- Locks the foot of a gantry beam against its support, and lets go again when the beam is re-set.
- Datum, mm: the middle of the gap, on the support's flat seat.
- Support side: an aluminium ramp starts 6.3 in front of the middle and leans away 30° from vertical, up to 15 high.
- Foot side: an aluminium bevel, the mirror of that ramp, but only 10 high.
- Above the foot, the beam's wall stands 18 behind the middle, with a weld 3 deep at its base that tapers off over 10 of height.
- Along the gap there is room for 80 each way.
- Two M8 screws, 47.5 each side of the middle, go down into the support at 15 N m. Tools come from above at first; later a rail hangs 85 above the seat.
- The foot's place varies slightly, so the part has to find its own seat.
- Oil and cutting dust; 400 a year.

Two screws at 15 N m pull with 2 x 15 / (0.2 x 0.008) = 19 kN. C45 steel takes that under the screw heads, and the 150 mm length spreads it on the softer aluminium. On the foot's side, 8 mm of height bears, and the pressure is about 11 MPa.

Both flanks lean 30°, to match ramp and bevel. Friction of 0.14 holds only up to 8°, so the wedge comes free once its screws are loosened. The flanks are milled in one set-up, which keeps them true to each other.

The sole is 15 mm wide and stays 2 mm above the seat. That gap is the travel for drawing down; if the sole touched, the flanks would lose their grip.

The 10 mm holes give the M8 screws 1 mm of play all round, so the wedge can settle between its two faces. Counterbores 9 mm deep sink the heads. The top is 30 mm wide and clears the weld by 1.4 mm.

The model, in FreeCAD:

```python
"""Wedge: x along the gap and y across it from the middle, z up from its sole, which lies 2 above the seat.

SEAT_Z, RIM_Z and WEDGE_Z are heights above the support's underside.
"""

import math
import FreeCAD as App
import Part
from FreeCAD import Vector

SEAT_Z = 85
RIM_Z = 100
WEDGE_LENGTH = 150
WEDGE_WIDTH = 30
WEDGE_HEIGHT = 18
WEDGE_DRAW = 2  # room under it to draw down
WEDGE_ANGLE = 30
WEDGE_SCREW_PITCH = 95
WEDGE_HOLE = 10
WEDGE_BORE = 15
WEDGE_BORE_DEPTH = 9
WEDGE_Z = SEAT_Z + WEDGE_DRAW
WEDGE_SLOPE = math.tan(math.radians(WEDGE_ANGLE))
WEDGE_FLANK = RIM_Z - WEDGE_Z
WEDGE_SOLE = WEDGE_WIDTH - 2 * WEDGE_FLANK * WEDGE_SLOPE


def row(count, pitch, middle=0):
    return [middle + (i - (count - 1) / 2) * pitch for i in range(count)]


half = [(WEDGE_SOLE / 2, 0), (WEDGE_WIDTH / 2, WEDGE_FLANK), (WEDGE_WIDTH / 2, WEDGE_HEIGHT)]
outline = half + [(-y, z) for y, z in reversed(half)]
points = [Vector(-WEDGE_LENGTH / 2, y, z) for y, z in outline]
profile = Part.Face(Part.makePolygon(points + points[:1]))
wedge = profile.extrude(Vector(WEDGE_LENGTH, 0, 0))

for x in row(2, WEDGE_SCREW_PITCH):
    hole = Part.makeCylinder(WEDGE_HOLE / 2, WEDGE_HEIGHT, Vector(x, 0, 0))
    bore = Part.makeCylinder(WEDGE_BORE / 2, WEDGE_BORE_DEPTH, Vector(x, 0, WEDGE_HEIGHT - WEDGE_BORE_DEPTH))
    wedge = wedge.cut(hole).cut(bore)

result = wedge
Part.show(result)
```
